Each half of an aeroplane's tailplane ends in an open, symmetrical section, and this part closes it against the airflow. Measured from the elevator's hinge axis, the section runs from 125 mm ahead to the fixed skins' end 7.5 mm ahead, is closed from behind by a spar whose rear face stands 13 mm ahead, is about 23 mm high at its thickest and 20 mm at 11 mm ahead of the axis, and its ASA skins are 1 mm thick; the elevator's round nose, 10 mm in radius, turns about the axis and must stay free. Air pressure on the part reaches about 1.6 N at 120 km/h, the air shut in behind it must be able to expand between -15 and +60 °C, and 400 are needed a year.

The tip is cut square, so a flat plate closes it and no forming tool is needed. I cut it by laser from 1 mm ASA sheet. The skins are ASA too, so plate and skins expand alike, bond well and take the same paint.

The plate covers the section's full height and is bonded onto the ends of the skins. That hides their cut edges, all but the last 3.5 mm beside the elevator's nose, and needs no fit inside them. With 1.6 N spread over it, 1 mm is enough.

Its rear edge stands 11 mm ahead of the hinge axis, which covers the spar's end and leaves 1 mm to the elevator's nose. A 5 mm hole, 30 mm ahead of the axis, lets the air behind the plate expand.

The part in CadQuery (millimetres):

```python
"""Tail tip plate."""

import math
import cadquery as cq

CAP = 1.0
SEAM = 0.09  # each skin stops this short of a bonded butt seam
TAIL_HALF = 433
TAIL_LE, TAIL_THICK, TAIL_RUNOUT = (175, 125), (29, 22), 84  # ahead of the hinge and thickness, at the centre and at the tip; where the section would end
TAIL_VENT = (-30, 5)  # hole in the tip plate
ELEVATOR_RADIUS = 10


def mix(a, b, share):
    return a + (b - a) * share


def naca(share):
    """Half thickness of a four-digit NACA section, for a thickness of 1."""
    return 5 * (0.2969 * math.sqrt(share) - 0.126 * share - 0.3516 * share**2 + 0.2843 * share**3 - 0.1036 * share**4)


def foil(lead, chord, thick, edge, count=20):
    """A symmetric wing section, with its chord along x."""
    points = []
    for k in range(-count, count + 1):
        u = -math.copysign(abs(k / count) ** 1.15, k)
        share = u * u
        points.append(cq.Vector(lead + chord * share, math.copysign(thick * naca(share) + edge / 2 * share, u)))
    skin = cq.Edge.makeSpline(points, parameters=[float(k) for k in range(len(points))])
    trail = cq.Edge.makeLine(points[-1], points[0])
    return cq.Wire.assembleEdges([skin, trail])


TAIL_TIP = TAIL_HALF - CAP - SEAM

lead = mix(*TAIL_LE, TAIL_TIP / TAIL_HALF)
thick = mix(*TAIL_THICK, TAIL_TIP / TAIL_HALF)
front, back = -ELEVATOR_RADIUS - 1, 200  # limits of the room for the elevator

tip = (
    cq.Sketch()
    .face(foil(-lead, lead + TAIL_RUNOUT, thick, 4))
    .push([((front + back) / 2, 0)])
    .rect(back - front, 6000, mode="s")
    .reset()
    .push([(TAIL_VENT[0], 0)])
    .circle(TAIL_VENT[1] / 2, mode="s")
    .reset()
)

# A flat piece, with its middle at z = 0
result = cq.Workplane("XY").placeSketch(tip).extrude(CAP / 2, both=True)
```
